Padding is needed for the backrest of a treatment table. It is glued to a 15 mm board and covered with stretched, coated cloth 1 mm thick.

Datum: hinge axis and board underside; x toward the head.
- The board is 648 mm wide and runs from x = 17 to 782, with rounded corners and a slightly bowed head end.
- The covered cushion's top is 62 mm above the board's underside.
- A face hole centred at x = 614 measures 204 x 106 mm once lined with the same cloth, its long side along x and its ends round. A padded plug is held in it by friction.
- The patient's face rests on the rim of this hole, and arms lie over the sides.
- The cloth has to stretch over the edges without pleats.
- Patients lie on it all day, so it must recover its shape.

Yearly quantity: 400.

Every edge is curved and the face hole has a rounded rim, so the pad is moulded in cold-cure foam instead of being cut from sheet. It recovers well, and each pad comes out alike, which the cover's fit needs.

Board and cloth leave 46 mm for the foam. Its underside is flat for the glue and matches the board's outline.

The sides and the hinge end roll off as a quarter ellipse, 100 mm wide. This gives the cloth no sharp edge to pleat over and the arms a slope to lie on. At the head end the roll is only 35 mm wide. The face hole reaches x = 717, and a 100 mm roll would start at about x = 682 and cut into its rim. With 35 mm the flat top goes on to x = 747, so the face has foam all round.

The hole is 206 x 108 mm, 1 mm larger all round than the lined one. A 14 mm radius softens its upper edge.

The model, in CadQuery:

```python
"""Back foam."""

import cadquery as cq
from math import asin, atan2, cos, degrees, hypot, radians, sin

GAP = 16
X0, X1, WIDTH = GAP, 783, 650
RADII = (25, 90, 90, 25)
HIGH = 62
ROLL, END_ROLL = 100, 35
BOW = 25
FACE_X = 614
FACE_HOLE = (204, 106)
FACE_LIP = 15
BOARD_T = 15
SKIN = 1


def polar(r, angle, x=0, y=0):
    return x + r * cos(radians(angle)), y + r * sin(radians(angle))


def contour(corners, z):
    """The taut line round circles (x, y, r), anticlockwise, at height z."""
    runs = []
    for (x0, y0, r0), (x1, y1, r1) in zip(corners, corners[1:] + corners[:1]):
        heading = degrees(atan2(y1 - y0, x1 - x0) - asin((r1 - r0) / hypot(x1 - x0, y1 - y0)))
        runs.append((polar(r0, heading - 90, x0, y0), polar(r1, heading - 90, x1, y1)))
    line = cq.Workplane("XY", origin=(0, 0, z)).moveTo(*runs[0][0])
    for (_, b), (c, _) in zip(runs, runs[1:] + runs[:1]):
        line = line.lineTo(*b).tangentArcPoint(c, relative=False)
    return line.close().val()


def plan(inset, z):
    """The cushion's outline at height z, drawn in by inset and by the skin."""
    x0, x1, y = X0 + inset, X1 - inset * END_ROLL / ROLL, WIDTH / 2 - inset
    a, b, c, d, bow, arc = [size * 2 * y / WIDTH for size in (*RADII, BOW, 20 * BOW)]
    corners = [(x0 + a, a - y, a), (x1 - bow - b, b - y, b), (x1 - arc, 0, arc), (x1 - bow - c, y - c, c), (x0 + d, y - d, d)]
    return contour([(u, v, r - SKIN) for u, v, r in corners], z)


def crown():
    sections = [
        plan(ROLL * (1 - cos(radians(a))), BOARD_T + (HIGH - BOARD_T - SKIN) * sin(radians(a)))
        for a in range(0, 91, 15)
    ]
    return cq.Workplane(obj=cq.Solid.makeLoft(sections))


def foam():
    # The face hole, wider by the skin all round
    opening = (
        cq.Workplane("XY", origin=(FACE_X, 0, BOARD_T))
        .slot2D(FACE_HOLE[0] + 2 * SKIN, FACE_HOLE[1] + 2 * SKIN)
        .extrude(HIGH)
    )
    body = crown().cut(opening)
    rim = body.faces(">Z").val().innerWires()
    return body.newObject(rim).edges().fillet(FACE_LIP - SKIN)


result = foam()
```
